This is the sliding upper member of a drip pole on a patient table. A wire hook for infusion bags is welded across its top.

Requirements:
- It slides in a fixed tube with a 15 mm bore, 394 mm long, open at the top and closed below.
- A collar on the tube has a 14.2 mm bore, ends 14 mm above the tube, and locks the rod with an M5 set screw.
- The top must reach at least 450 mm above the tube, and go down by at least 200 mm.
- It must not rattle or lean visibly at full height.
- Side push at the top: 50 N. Bags: 20 N on each side.
- Saline and disinfectant; 200 a year.

The rod slides, is clamped by a screw point, and is wet with saline. Solid 304 bar suits all three: a set screw would dent a thin tube. It is sawn to length, and passivated after the hook is welded on.

The diameter is 14 mm, 0.1 mm free all round in the collar. The length is 649 mm: 499 mm above the tube and 150 mm inside. That overlap guides the rod at two places far apart, so it stands straight. From there it can sink another 244 mm before it meets the closed end.

The worst section is at the collar's top. 50 N x 485 mm = 24 N m on 269 mm³ gives 90 MPa, well under yield.

CAD program (build123d, mm):

```python
"""Pole rod. Heights count from the floor; the fixed tube ends at POLE_COLLAR_Z."""

from build123d import *

POLE_COLLAR_Z = 1316
POLE_TOP = 1815
POLE_ROD = 14
X, Y, Z = Vector(1, 0, 0), Vector(0, 1, 0), Vector(0, 0, 1)


def frame(at, z=Z, x=None):
    z = Vector(z)
    return Plane(at, x_dir=x if x is not None else (X if abs(z.X) < 1e-9 else Y if abs(z.Y) < 1e-9 else Z.cross(z)), z_dir=z).location


def cylinder(d, at, way, length):
    return Solid.make_cylinder(d / 2, length, Plane(frame(at, way)))


def rod(d, length, at=(0, 0, 0), way=Z, mode=Mode.ADD):
    add(cylinder(d, at, way, length), mode=mode)


with BuildPart() as pole:
    rod(POLE_ROD, POLE_TOP - POLE_COLLAR_Z + 150, (0, 0, POLE_TOP), -Z)

result = pole.part
```
